This is the fixed half of the long hinge at the back of a centrifuge's lid.

Everything is measured from the hinge pin's axis; the pin is 3 mm thick and turns in your half. Behind it, 3.1 mm away, is the deck's rear wall, leaning 1 degree. The deck's floor is 9.5 mm below. Three M3 screws come through the wall 6.1 mm below the axis, at 60 mm pitch, one in the middle, into M3 nuts that are tack-welded to the front of your half. The moving half has seven knuckles, 12.3 mm long at 25.4 mm pitch and 3 mm in outside radius, centred on the same middle. The wall is 167 mm long.

When someone pushes the open lid back, the pin pulls about 600 N away from the wall and 280 N upward. The hinge is wiped with ethanol. Make 1,500 a year.

A strip with curled fingers gives a long hinge without machining. It is laser-cut from 1.5 mm stainless 304, which stands the wiping uncoated, and then curled.

Six fingers of 12.3 mm fill the spaces between the seven knuckles, with 0.4 mm of play at each side. They curl 290 degrees to a 3.2 mm bore, so the 3 mm pin turns freely. Half the bore and the sheet add up to the 3.1 mm between axis and wall, so the leaf lies flat on the wall.

The strip begins 3.4 mm from the axis, 0.4 mm clear of the other half's knuckles, and ends at 9.3 mm, just above the floor. Three 3.2 mm holes take the screws.

At the finger roots, 600 N × 3.4 mm bends six fingers, 74 mm of width in all. That is about 75 MPa, far below the yield of this steel.

The model, in OpenSCAD:

```openscad
// Deck leaf. The origin is on the pin's axis, at the middle of its length; x runs along the pin, y up and z toward the deck's wall.

$fn = 96;

LEAF_T = 1.5;
KNUCKLE = 12.7;
KNUCKLES = 13;
KNUCKLE_GAP = 0.4;
KNUCKLE_ROOT = 3.4;
CURL = 290;
PIN_D = 3;
PIN_PLAY = 0.2;
HINGE_L = KNUCKLES * KNUCKLE - KNUCKLE_GAP;
DECK_LEAF_W = 9.3;
DECK_SCREW_AT = 6.1;
HINGE_PITCH = 60;

bore = PIN_D + PIN_PLAY;
knuckle_r = bore / 2 + LEAF_T;
curl_step = 2.5;
eps = 0.1;

// Strip, fingers and holes, seen square to the sheet. The fingers run past the pin's axis by "unrolled", which here only has to take in the curl; this is not the flat blank.
module leaf_outline(unrolled = 0) {
    fingers = floor(KNUCKLES / 2);
    difference() {
        // round the inner corners at the finger roots
        offset(r = -0.5) offset(delta = 0.5) union() {
            translate([-HINGE_L / 2, -DECK_LEAF_W])
                square([HINGE_L, DECK_LEAF_W - KNUCKLE_ROOT]);
            for (i = [0 : fingers - 1])
                translate([(i - (fingers - 1) / 2) * 2 * KNUCKLE - (KNUCKLE - KNUCKLE_GAP) / 2,
                           -KNUCKLE_ROOT - eps])
                    square([KNUCKLE - KNUCKLE_GAP, KNUCKLE_ROOT + unrolled + eps]);
        }
        for (i = [-1 : 1])
            translate([i * HINGE_PITCH, -DECK_SCREW_AT])
                circle(d = 3.2);
    }
}

// Side view of the sheet: flat leaf, then the curl around the pin.
module leaf_section() {
    polygon(concat(
        [[-DECK_LEAF_W - eps, knuckle_r]],
        [for (a = [0 : curl_step : CURL]) knuckle_r * [sin(a), cos(a)]],
        [for (a = [CURL : -curl_step : 0]) bore / 2 * [sin(a), cos(a)]],
        [[-DECK_LEAF_W - eps, bore / 2]]
    ));
}

intersection() {
    rotate([90, 0, 90])
        linear_extrude(height = HINGE_L + 2 * eps, center = true)
            leaf_section();
    linear_extrude(height = 2 * (knuckle_r + eps), center = true)
        leaf_outline(unrolled = knuckle_r + eps);
}
```
